A lamp of up to 10 kg with a 140 mm base stands on this removable bridge across a nightstand's tray, and it may sag 2 mm at most. The side walls are 400 mm apart. Each carries two short bolts, 33 and 129 mm forward of the rear rail's face, and the piece is lowered over them from above. They take bought connectors, one for each bolt: a barbed housing 20 mm across and 12.5 deep, centred 9.5 mm from the wall, with a flat that bears on the wall. Their cams are turned by a hex key from below. The piece must also lift out by its front edge, turning about the rear bolts, which sit 7.5 mm above its underside. Its front edge and top are seen in a bedroom. We build 3,000 nightstands a year, with one in each.

The board is 18 mm faced MDF. A 15 mm one would take the connector's depth but not the lamp's lasting load. With 100 N in the middle and 3,000 MPa, it would sag 100 × 400³ / (48 × 3,000 × 44,700) = 1.0 mm. A 12 mm board would reach 1.9 mm, and the 12.5 mm bores would go right through it.

That is the sag on the first day. The lamp stands there for years, and MDF in a dry room creeps by a further 2.25 times (EN 1995-1-1), so a 15 mm board would end at 1.0 × 3.25 = 3.2 mm, 1.2 mm too much. The 18 mm board ends at 100 × 400³ / (48 × 3,000 × 76,800) × 3.25 = 1.9 mm. Its extra 3 mm is on top, as the connectors set the underside's height, so the top lies 10.5 mm above the bolts' centres.

The finished depth is 159 mm, 19 more than the lamp base: 158 of board and a 1 mm strip in front. The strip's designer is asked to make it 18 mm high instead of 15, to cover the edge. The board's rear edge lies 2 mm from the rail. When the front is lifted, the rear corner swings out √(31² + 10.5²) − 31 = 1.7 mm, so it just passes. A gap of 1 mm, which would do for a 15 mm board, would be 0.7 mm too small.

At 399 mm long it has 0.5 mm of play at each end. The 20 mm bores, in the underside, break through the ends. Left round, they would finish in thin feather edges that crumble, so a straight mouth 14 mm wide opens each one. The board is sawn, then routed from one face.

The model, in CadQuery, leaves out the front strip.

```python
"""Shelf board without its front strip, upside down: its underside is on z = 0 and its rear edge faces +Y.

y = 0 lies 81 mm forward of the rear rail's face.
"""

import cadquery as cq

WIDTH = 430
BOARD, BAND = 15, 1
INNER = WIDTH - 2 * BOARD
SHELF_L = INNER - 1
SHELF_D = 159  # with the front strip; leaves 2 mm behind, so that the shelf can be tilted out
SHELF_T = 18  # a board as thin as the sides would creep past 2 mm under a lamp
CAM_DEPTH = 12.5
LOCK_D, LOCK_EDGE, LOCK_YS = 20, 9.5, (-48, 48)
LOCK_MOUTH = 14  # where a bore opens to the shelf's end, wide enough to leave no feather edge
HANDS = (1, -1)
LOCK_BORES = [(hand * (INNER / 2 - LOCK_EDGE), y) for hand in HANDS for y in LOCK_YS]

bores = cq.Workplane("XY").pushPoints(LOCK_BORES).circle(LOCK_D / 2).extrude(-CAM_DEPTH)
mouths = (
    cq.Workplane("XY")
    .pushPoints([(hand * SHELF_L / 2, y) for hand in HANDS for y in LOCK_YS])
    .rect(LOCK_EDGE, LOCK_MOUTH)
    .extrude(-CAM_DEPTH)
)

shelf = (
    cq.Workplane("XY")
    .rect(SHELF_L, SHELF_D - BAND)
    .extrude(-SHELF_T)
    .cut(bores)
    .cut(mouths)
)

result = shelf
```
